A control cable 4 mm thick lies in the upper slot of an aluminium crossbar on a hand truck, where straps and loads would chafe it. Design what closes the slot.
- The bar is 30 mm wide and runs 332 mm between two rails.
- Its slot is 8 mm wide between lips 2.2 mm thick, and widens to 15.6 mm beneath them.
- The cable's centre lies 5.5 mm below the bar's top face and must not be pinched.
- The slot can be reached from its end before the second rail goes on; afterwards the cover must stay put without fasteners.
- It is in plain view and gets rubbed by cartons.
- 2,000 a year.

With the slot's end open during assembly, the cover can slide in and be trapped by the second rail. That calls for one constant section, so it is extruded in 6063-T6, which takes a good polish, and sawn to 331.4 mm. That leaves 0.3 mm at each rail.

The top is a flat strip 29.4 mm wide and 1.2 mm thick, just inside the bar's edges. Two legs 1 mm thick go down through the slot with 0.15 mm of play on each side. Their feet turn outward and reach 0.85 mm under each lip, also with 0.15 mm of play, so the strip can't lift out.

The feet end 3.35 mm below the bar's face. The top of the cable is at 3.5 mm, so it passes beneath them untouched.

The part in CadQuery (millimetres):

```python
"""Slot cover."""

import cadquery as cq

INNER = 166  # middle to a rail's inner face
BAR = 30
BAR_SLOT = 8
BAR_LIP = 2.2
SLOT_COVER_HALF = INNER - 0.3


def slot_cover_section():
    """A bright strip whose two feet slide in under the slot's lips."""
    leg, under = BAR_SLOT / 2 - 0.15, -BAR_LIP - 0.15
    half = [(leg - 1, 0), (leg - 1, under - 1), (leg + 1, under - 1), (leg + 1, under), (leg, under), (leg, 0), (BAR / 2 - 0.3, 0), (BAR / 2 - 0.3, 1.2)]
    return half + [(-x, y) for x, y in reversed(half)]


result = cq.Workplane("XY").polyline(slot_cover_section()).close().extrude(SLOT_COVER_HALF, both=True)
```
